This part hangs a spray nozzle upright from the end of a drone's boom, a 16 mm carbon tube that rises outward at 15°. The nozzle's shoulder lies 32 mm below a point on the tube's axis, and the nozzle's own axis runs 3 mm inboard of that point; above the shoulder stands a 12 mm stem, 14 mm long, with an M4 cross thread 7 mm above the shoulder that opens outboard. The tube ends 10 mm beyond that point, and the hanger must not stand out past it. Users set the nozzle upright on the tube and replace it with a hex key; it may be knocked down with 20 N, is wet with pesticide all day, and 300 are needed a year.

Two round seats lie 15° off square to each other, which would mean angled set-ups on a mill. Printed in PA12 powder the angle costs nothing, and 300 a year don't repay a mould. Nylon also needs no coating.

The upper half is a slit collar, 18 mm long, with a 16.1 mm bore and a wall of about 4 mm. An M3 screw and nut through its lug draw it shut, so the nozzle can be turned upright before it is tightened. The collar ends 2 mm short of the tube's end. A short block stands opposite the lug.

Below it hangs an 18 x 20 mm column with rounded corners. A 12.3 mm hole, 15 mm deep, takes the stem, so the nozzle seats on its shoulder and not on the stem's end. At the sides 2.85 mm of wall remain.

A 4.5 mm hole from outboard lets one M4 screw hold the nozzle.

The part in CadQuery (millimetres):

```python
"""Nozzle hanger: z runs outward along the tube's axis, y downward and square to it.

The point from which the nozzle's place is measured is z = 608, and the tube ends at z = 618.
"""

import cadquery as cq

CLEAR = {3: 3.4, 4: 4.5, 5: 5.5}
SLIT = 1.5
FIT = 0.1  # play of the tube in its clamp
LUG_HALF = 5
BOOM_RISE = 15
TIP_D = 16
NOZZLE_AT = 608
NOZZLE_STEM_D = 12
NOZZLE_DROP = 32


def plastic_collar(outside, z0, z1, screw_z):
    """A slit ring with a lug toward -x, which a screw and nut draw shut."""
    height = z1 - z0
    reach = outside / 2 + 8.5
    base = cq.Workplane("XY", origin=(0, 0, z0))
    lug = base.center(-reach / 2, 0).rect(reach, 2 * LUG_HALF).extrude(height)
    roots = cq.selectors.BoxSelector(
        (-outside / 2, -LUG_HALF - 1, z0), (-outside / 2 + 2, LUG_HALF + 1, z1)
    )
    slit = base.center(-outside / 2, 0).rect(outside, SLIT).extrude(height)
    screw = (
        cq.Workplane("XZ", origin=(-outside / 2 - 4, 0, screw_z))
        .circle(CLEAR[3] / 2)
        .extrude(LUG_HALF + 1, both=True)
    )
    return (
        base.circle(outside / 2)
        .extrude(height)
        .union(lug)
        .edges("|Z")
        .edges(roots)
        .fillet(1.5)
        .edges("|Z and <X")
        .fillet(1)
        .cut(slit)
        .cut(screw)
    )


HANGER_D = 24
# the nozzle's own frame: upright, with its origin at the shoulder
NOZZLE = cq.Plane(
    cq.Location((0, 0, NOZZLE_AT), (90 - BOOM_RISE, 0, 0)) * cq.Location((0, -3, -NOZZLE_DROP))
)
NOZZLE_SCREW = cq.Plane(NOZZLE.toWorldCoords((0, 10, 7)), NOZZLE.xDir, -NOZZLE.yDir)

boom = (
    cq.Workplane(NOZZLE)
    .placeSketch(cq.Sketch().rect(18, 20).vertices().fillet(6))
    .extrude(NOZZLE_DROP - 6)
)
rib = (
    cq.Workplane("XY", origin=(0, 0, NOZZLE_AT - 10))
    .placeSketch(
        cq.Sketch()
        .polygon([(9, -7), (18, -5), (18, 5), (9, 7), (9, -7)])
        .vertices(">X")
        .fillet(3)
    )
    .extrude(18)
)
tube = (
    cq.Workplane("XY", origin=(0, 0, NOZZLE_AT - 20))
    .circle((TIP_D + FIT) / 2)
    .extrude(40)
)
stem = cq.Workplane(NOZZLE).circle((NOZZLE_STEM_D + 0.3) / 2).extrude(15)
stem_screw = cq.Workplane(NOZZLE_SCREW).circle(CLEAR[4] / 2).extrude(10)

hanger = (
    plastic_collar(HANGER_D, NOZZLE_AT - 10, NOZZLE_AT + 8, NOZZLE_AT)
    .union(boom)
    .union(rib)
    .cut(tube)
    .cut(stem)
    .cut(stem_screw)
)

result = hanger
```
